The emergency stop on a surgical cart's deck keeps getting pressed by drapes and elbows. We want something round it that prevents this but leaves the button easy to hit with a palm.

The button has a 22 mm threaded barrel through a 3 mm plastic deck and a 30 mm bezel. Its mushroom is 40 mm across, and its top is 24 mm above the face that the bezel sits on. A nut below the deck clamps it. The deck slopes down to the rear by about 9°, and saline or disinfectant runs over it. Expect elbows leaning on the part. Volume is 120 a year.

A collar under the button's own bezel needs no screws and no extra holes in the deck. Its 2 mm floor has a 22.6 mm hole for the barrel, and the nut clamps collar and deck together. A gasket under the bezel now seals only against the collar, and saline would creep under a dry foot to the barrel's hole and into the cart. So the foot is bedded on an unbroken ring of neutral-cure silicone sealant round that hole when it is fitted. Whoever takes the collar off later has to cut that ring and lay a new one.

The height is the balance to strike. With the floor under it, the mushroom's top comes 26 mm above the deck. I make the collar 20 mm high, so the button stands 6 mm proud for a palm, while a drape across the rim is held off its left and right sides. An elbow put straight down on top can still press it, and so can a drape pulled tight over it, which is the price of an easy stop. The bore is 48 mm, which leaves 4 mm round the mushroom. That is too little for fingers, and a pressed stop button stays in until it is turned or pulled out, so inside a closed wall, or one with just a narrow drain slot, it couldn't be reset by hand. I therefore open the wall 40 mm wide on the downhill and uphill sides, which lets in a gloved finger and thumb. A drape can touch the button's sides there, which doesn't press it, but one pulled tight up and down the slope presses it sooner than it would over a full ring. So does an elbow leaned in from uphill or downhill, where no wall meets it first.

Outside, the wall slopes from a 72 mm foot to 58 mm at the top, so an elbow from the left or right slides off and the foot spreads its push. The rim is 5 mm thick with rounded edges. The openings leave sharp corners on the outside of the wall, which are sanded round after printing to spare the gloves.

A cup on a wet deck would fill, so the openings go right down to the floor, and the downhill one drains it.

At this volume I print it in PA12 and need no mould.

The model, in build123d:

```python
"""Stop guard. A collar that keeps drapes and elbows off the left and right sides of the deck's stop button; the mushroom stands proud of it."""

import math
from build123d import *

FAR = 2000


def block(x=(-FAR, FAR), y=(-FAR, FAR), z=(-FAR, FAR)):
    return Solid.make_box(*(abs(b - a) for a, b in (x, y, z)), Plane(origin=(min(x), min(y), min(z))))


def outline(corners, inset=0, shrink=0):
    """An anticlockwise polygon of (x, y, radius) corners. Its sides move in by inset (one for all, or one for the
    side after each corner), and its radii follow by shrink."""
    count = len(corners)
    insets = inset if isinstance(inset, list) else [inset] * count
    points = [Vector(*c[:2]) for c in corners]
    ways = [(points[(k + 1) % count] - points[k]).normalized() for k in range(count)]
    turns = []
    for k, (p, corner) in enumerate(zip(points, corners)):
        a, b = ways[k - 1], ways[k]
        sine = a.cross(b).Z
        p = p + (b * insets[k - 1] - a * insets[k]) / sine
        half = abs(math.atan2(sine, a.dot(b))) / 2
        radius = max(corner[2] - math.copysign(1, sine) * shrink, 0.5) if corner[2] else 0
        leg, bulge = radius * math.tan(half), radius / math.cos(half) - radius
        turns.append((p - a * leg, p + (b - a).normalized() * bulge, p + b * leg))
    edges = []
    for arc, following, corner in zip(turns, turns[1:] + turns, corners):
        edges += [Edge.make_three_point_arc(*arc)] if corner[2] else []
        edges.append(Edge.make_line(arc[2], following[0]))
    return Wire(edges)


PANEL_FITTINGS = {  # place, barrel, bezel
    "Stop button": (Pos(-70, 0), 22, 30), "Circuit breaker": (Pos(10, 50), 22, 30), "Mains inlet": (Pos(70, 50), 24, 32),
    "Trolley socket": (Pos(70, -50), 24, 32), "Network socket": (Pos(10, -50), 24, 32),
}
STOP_GUARD = (36, 24, 20)
STOP_GUARD_FLOOR = 2
STOP_SIZE = PANEL_FITTINGS["Stop button"][1:]

(foot, bore, height), hole = STOP_GUARD, STOP_SIZE[0] / 2 + 0.3  # the foot is bedded on sealant round the hole
with BuildPart() as guard:
    with BuildSketch(Plane.XZ):
        corners = [
            (hole, 0, 0), (foot, 0, 0), (bore + 5, height, 2), (bore, height, 2), (bore, STOP_GUARD_FLOOR, 3),
            (hole, STOP_GUARD_FLOOR, 0)
        ]
        add(Face(outline(corners)))
    revolve(axis=Axis.Z)
    # Opens the wall uphill and downhill for a finger and thumb, which reset the button; also drains down the deck
    add(block(y=(-20, 20), z=(STOP_GUARD_FLOOR, FAR)), mode=Mode.SUBTRACT)

result = guard.part
```
